The mower's cutting head has a double roof: a 3 mm inner shell over the blades and a 3 mm top sheet. Your part joins the two across the full width, so that they work as one box and neither drums or dents when somebody stands on the head (1 kN).

Measure from the shell's upper face, at the middle of the machine. The underside of the top sheet is 42 mm higher, and parallel. The end plates' inner faces are 516 mm to either side.

A push rod's tube, 26 mm across, passes through fore and aft, 132 mm left of the middle. As it works, its axis moves between 17 and 21 mm above the shell. Keep at least 2 mm clear of it. The rod is fitted from behind, and the eye on its front end, 39 mm wide and 20 mm high, must go through too. Wet clippings get in, and the space is hosed out, so water must be able to pass. One per machine, 200 a year.

A flat web on edge does this with the least metal. It is a laser-cut strip of 2 mm S235, 1,032 mm long and 42 mm high, so it touches both sheets and both end plates and can be welded where needed. If 100 mm of it carries the 1 kN, the stress is 5 MPa; the top sheet spreads the load at least that far.

The tube needs a gap. I cut a window 42 mm wide and 36 mm high, centred 132 mm left, which leaves 8 mm at each side of the tube and just over 2 mm above it at its highest. The width is set by the rod's eye, which goes through with 1.5 mm at each side. The window is open at the bottom, so water on the shell can run through.

A 6 mm strip remains over the window. It carries little, since the top sheet bridges the gap, but it keeps the rib in one piece and straight for welding.

The part in build123d (millimetres):

```python
"""Head rib. Closes the box between shell and top, except round the push rod's tube.

y points left from the machine's middle. z counts from the ground, so the shell's upper face is at z = 322.
"""

from build123d import *

SKIN = 2
SHEET = 3
LIFT_Y = 132
END_Y = 516  # inner face of an end plate
TOP = [(1134, 294), (1134, 387), (1201, 367), (1305, 367), (1363, 354.7)]  # outer face
SHELL = [(1072, 82), (1072, 236), (1160, 322), (1265, 322), (1320, 302), (1374, 248)]  # outer face, unbroken over the flails
RIB_WINDOW = (42, 36)

low, high = SHELL[2][1], TOP[2][1] - SHEET
with BuildPart() as rib:
    with BuildSketch(Plane.YZ):
        with Locations((0, (low + high) / 2)):
            Rectangle(2 * END_Y, high - low)
        with Locations((LIFT_Y, low)):
            Rectangle(*RIB_WINDOW, align=(Align.CENTER, Align.MIN), mode=Mode.SUBTRACT)
    extrude(amount=SKIN)

result = rib.part
```
